When power fails, a spring pushes a pin up beside a robot joint's motor shaft. Your part is what the pin catches. It rides on the Ø25 shaft, free to turn, and is clamped between two Ø35 bronze discs with 155 N. The discs turn with the shaft, so the clamp slips at about 1.4 N m and softens the stop.

The pin stands 32 mm from the shaft axis and its head is Ø11 × 2.5. Above the plate that guides it, the head's top lies at 6 mm when released and 9 mm when braking. The lower disc's upper face is at 6.6 mm. A Ø3 plunger always stands on the middle of the head and must never be touched.

The shaft reaches 4,500 rpm, and 121 turns of it make one turn of the joint. The joint should sag little before it is caught. Keep inertia low. Quantity: 9,000 a year.

A flat star does this job with little inertia, and at this number it is stamped from 2 mm C45 and hardened, because the pin strikes its edges.

There are three arms. At 4,500 rpm one passes every 4.4 ms, and the pin has to rise between them. More arms would shorten that time. Fewer would let the joint sag further; with three it turns at most 120 / 121, or about 1°, before the pin catches.

The arms end at radius 29.7. That overlaps the pin head, whose inner edge is at 26.5, by 3.2 mm and stays 0.8 mm clear of the plunger. They taper from 9 to 4.5 mm, since bending is greatest at the root. With 1.4 N m caught at about 28 mm radius, the force is 50 N and the root sees under 20 MPa while the clamp slips. The first blow is far harder, because the clamp does not soften the stop of the star itself. Its inertia is about 4 kg mm², so at 4,500 rpm it carries 0.44 J. If one arm took that by bending alone, at roughly 30 kN/mm, the force would peak near 5 kN and the root near 2,000 MPa. The pin gives too and lowers this, but by how much is open. A catch at full speed is therefore not yet shown to be safe: before the stamping die is cut, sample stars must be caught at 4,500 rpm on the real pin, and arms and pin checked for cracks and bending.

The ring between the arms covers the whole Ø35 disc face. Its Ø25.2 bore turns freely on the shaft. The 2 mm thickness lies from 6.6 to 8.6 mm, within the raised head's height.

CAD program (build123d, mm):

```python
"""Large brake star. z = 0 is its underside, 6.6 mm above the plate that guides the pin."""

from math import cos, radians, sin
from types import SimpleNamespace
from build123d import *

MODULE_SIZES = dict(
    name=("Large", "Small"),
    barrel_d=(122, 78),
    port_d=(119, 76),
    port_z=(75, 56),
    port_x=(65.5, 46.5),
    arch_z=(38, 29),  # crown of the arched step in the barrel
    rim_z=(122.5, 88.5),  # middle of the slanted rim
    top_z=(158, 116),
    cap_round=(5, 2),
    neck_d=(114, 72.6),  # carries the sliding ring and the rubber ring
    spigot_d=(113, 72),
    coupling_pcd=(100, 63),
    coupling_screw=(4, 3),
    coupling_length=(14, 12),
    coupling_group=(6, 5),  # screws in each of the two groups
    coupling_step=(20, 30),
    keyhole_d=(8.6, 6.8),
    twist=(9, 12),
    port_hub_r=(17, 12),  # inner radii of the port's two ring ribs
    port_ring_r=(41, 25),
    port_floor_r=(58.9, 38),
    window_w=(16, 12),
    window_z=(106, 74),
    reducer=(25, 14),  # hat-type strain wave unit
    ratio=(121, 101),
    reducer_d=(110, 70),
    reducer_pcd=(102, 64),
    reducer_screw=(4, 3),
    reducer_count=(12, 8),
    reducer_length=(35, 25),
    output_pcd=(77, 44),
    output_count=(16, 8),
    output_length=(25, 16),
    ring_d=(85, 50),
    ring_z=(4, 3),
    ring_w=(10, 6.5),
    gear_d=(62, 36),
    race_d=(88, 53),
    race_w=(21, 13.5),
    brim_t=(3.5, 2.5),
    front_t=(4, 3),
    oring=((66, 1.5), (37, 1)),
    shaft_d=(25, 20),
    shaft_bore=(17, 12),
    bearing=(6805, 6804),
    bearing_d=(37, 32),
    stator_d=(88, 54),
    rotor_d=(50, 32),  # the rear bearing passes through the stator
    stack=(26, 15),
    winding=(7, 3.5),
    sleeve_t=(4, 3),
    rib_w=(7, 6),
    deck_z=(95.5, 61.5),  # seat of the rear plate
    room_d=(115, 72),
    rear_d=(112, 69),
    rear_pcd=(100, 61),
    rear_screw_angle=(45, 22.5),
    rear_length=(14, 12),
    clip_root_d=(23.9, 19),  # DIN 471
    shim_d=(35, 28),  # DIN 988
    brake_force=(155, 30),  # N on two dry bronze discs (friction 0.3): the joint slips at 170 and 22 N m, between rated and peak
    pin_r=(32, 25),  # brake pin
    guide_d=(10, 6),  # the large joints' pin runs in a hardened bush
    dowel_angles=((90, 270), (90, 230)),  # of the encoder plate
    post_r=(49, 30),
    cap_post=(18, 10),
    board_d=(106, 68),
    tube_d=(15, 10),
    tube_bearing=(6702, 6700),
    tube_bearing_d=(21, 15),
    hub_d=(32, 26),
    motor_watts=(700, 100),
    motor_amps=(12, 2),  # without end; 19 and 3.5 at peak torque
    motor_wire=("AWG16", "AWG22"),
    rated=(133, 13.5),  # N m
    peak=(207, 34),
    speed=(223, 237),  # degrees a second
)
RIM_SLANT = 15
REBATE = 2
RECESS = 5
FLANGE_BACK = 1
STATOR_LEDGE = 1.5
REAR_T = 6.5
BEARING_W = 7
REAR_SPIGOT = 3
SEAL_W = 4
SEAL_LAND = 2
CLIP_T = 1.2
CLIP_GAP = 0.9
SHIM_T = 0.5
WAVE_T = 2.5
DISC_T = 1.5
DISC_FLAT = 0.8
STAR_T, STAR_ARMS, STAR_ROUND, STAR_CLEAR, ARM_ROOT_W, ARM_W = 2, 3, 1.5, 0.8, 9, 4.5
PIN_ANGLE = 265
PIN_RELIEF_D = 8
SOLENOID_EARS = 19
PLUNGER_D = 3
READER_ANGLE = 205
READER_T = 7
READER_SCREWS = 15
READ_GAP = 0.5
PEG_SPAN = 7
MAGNET_H = 5.5
MAGNET_LIFT = 0.5
LOW_POST = 12
MID_POST = 15
POST_ANGLE = 60
PLATE_T = 2
BOARD_T = 1.6
NOTCH_DEPTH = 7
TUBE_WALL = 1
HUB_SCREWS = 6
TUBE_GAP = 2
TAB_BEND = 2


def polar(radius, angle):
    return radius * cos(radians(angle)), radius * sin(radians(angle))


def bolt_circle(pcd, count, start=0.0):
    return [polar(pcd / 2, start + 360 / count * k) for k in range(count)]


def module(column):
    """One size of module, with the stations that follow from its sizes."""
    m = SimpleNamespace(**{key: pair[column] for key, pair in MODULE_SIZES.items()})
    group = [90 + m.coupling_step * (k - (m.coupling_group - 1) / 2) for k in range(m.coupling_group)]
    m.coupling_angles = group + [a + 180 for a in group]
    m.coupling_holes = [polar(m.coupling_pcd / 2, a) for a in m.coupling_angles]
    m.coupling_thread = m.coupling_length - RECESS - FLANGE_BACK + 1.2
    m.reducer_holes = bolt_circle(m.reducer_pcd, m.reducer_count, 180 / m.reducer_count)
    m.housing_thread = m.reducer_screw + 4.5
    m.output_holes = bolt_circle(m.output_pcd, m.output_count, 180 / m.output_count)
    m.output_sink = m.reducer_screw + 0.2
    m.rear_holes = [polar(m.rear_pcd / 2, a + s * m.rear_screw_angle) for a in (0, 180) for s in (1, -1)]
    m.post_holes = bolt_circle(2 * m.post_r, 3, POST_ANGLE)
    m.hub_holes = bolt_circle(m.hub_d - 6.5, HUB_SCREWS, 30)
    m.pin_at = polar(m.pin_r, PIN_ANGLE)
    m.dowel_holes = [polar(m.post_r, a) for a in m.dowel_angles]
    m.pin_relief = m.pin_r + PIN_RELIEF_D / 2 > m.stator_d / 2 - STATOR_LEDGE
    m.magnet_seat_d, m.magnet_d, m.disc_flats = m.shaft_d - 2, m.shaft_d + 6, m.shaft_d - 2 * DISC_FLAT
    m.reader_r = m.magnet_d / 2 + READ_GAP + READER_T / 2
    m.solenoid_holes = [tuple(Vector(m.pin_r, s * SOLENOID_EARS / 2).rotate(Axis.Z, PIN_ANGLE))[:2] for s in (1, -1)]
    m.reader_holes = [tuple(Vector(m.reader_r, s * READER_SCREWS / 2).rotate(Axis.Z, READER_ANGLE))[:2] for s in (1, -1)]
    m.reader_pegs = [tuple(Vector(m.reader_r, s * PEG_SPAN / 2).rotate(Axis.Z, READER_ANGLE))[:2] for s in (1, -1)]
    m.oring_z = m.ring_z - 0.8 * m.oring[1]
    m.race_z = m.ring_z + m.ring_w
    m.brim_z = m.race_z + 1 + m.race_w
    m.front_z = m.brim_z + m.brim_t
    m.seat_z = m.front_z + m.front_t
    m.front_bearing_z = m.seat_z - 2.5
    m.seal_z = m.front_bearing_z - SEAL_LAND - SEAL_W
    m.stack_z = m.front_bearing_z + BEARING_W + 1 + m.winding
    m.ledge_z = m.stack_z + m.stack
    m.ledge_d = m.stator_d - 2 * STATOR_LEDGE
    m.rear_bearing_z = m.deck_z - REAR_SPIGOT
    m.rear_top = m.deck_z + REAR_T
    m.clip_z = m.rear_top + CLIP_GAP
    m.disc_z = m.clip_z + CLIP_T + SHIM_T + WAVE_T
    m.flats_z = m.disc_z - 1
    m.star_z = m.disc_z + DISC_T
    m.top_clip_z = m.star_z + STAR_T + DISC_T
    m.plate_z = m.rear_top + LOW_POST
    m.plate_top = m.plate_z + PLATE_T
    m.magnet_z = m.plate_top + MAGNET_LIFT
    m.shaft_top = m.magnet_z + MAGNET_H
    m.board_z = m.plate_top + MID_POST
    m.post_top = m.board_z + BOARD_T + m.cap_post
    m.tube_top, m.tube_bore = m.board_z - TUBE_GAP, m.tube_d - 2 * TUBE_WALL
    m.tab_r = m.board_d / 2 - NOTCH_DEPTH + PLATE_T
    m.tab_root = m.tab_r - PLATE_T - TAB_BEND
    m.nose_d, m.nose_flats, m.collar_d = m.shaft_d - 2, m.shaft_d - 4, m.shaft_d + 3
    m.rebate_d = m.barrel_d - 2 * REBATE
    m.port = Plane((m.port_x, 0, m.port_z), x_dir=(0, 0, 1), z_dir=(1, 0, 0))
    m.rim = Plane.XY.offset(m.rim_z).rotated((0, -RIM_SLANT, 0))
    return m


LARGE = module(0)


def star_corners(m):
    """A light ring, whose arms pass the solenoid's plunger and strike the brake pin's head."""
    tip, root = m.pin_r - PLUNGER_D / 2 - STAR_CLEAR, m.shim_d / 2
    arm = [(root, -ARM_ROOT_W / 2), (tip, -ARM_W / 2), (tip, ARM_W / 2), (root, ARM_ROOT_W / 2)]
    arm += [polar(root + 0.7, 90 / STAR_ARMS * k) for k in (1, 2, 3)]
    return [tuple(Vector(p).rotate(Axis.Z, 360 / STAR_ARMS * k))[:2] for k in range(STAR_ARMS) for p in arm]


m = LARGE

with BuildPart() as part:
    with BuildSketch():
        Polygon(*star_corners(m), align=None)
        fillet(vertices(), STAR_ROUND)
        Circle(m.shaft_d / 2 + 0.1, mode=Mode.SUBTRACT)
    extrude(amount=STAR_T)

result = part.part
```
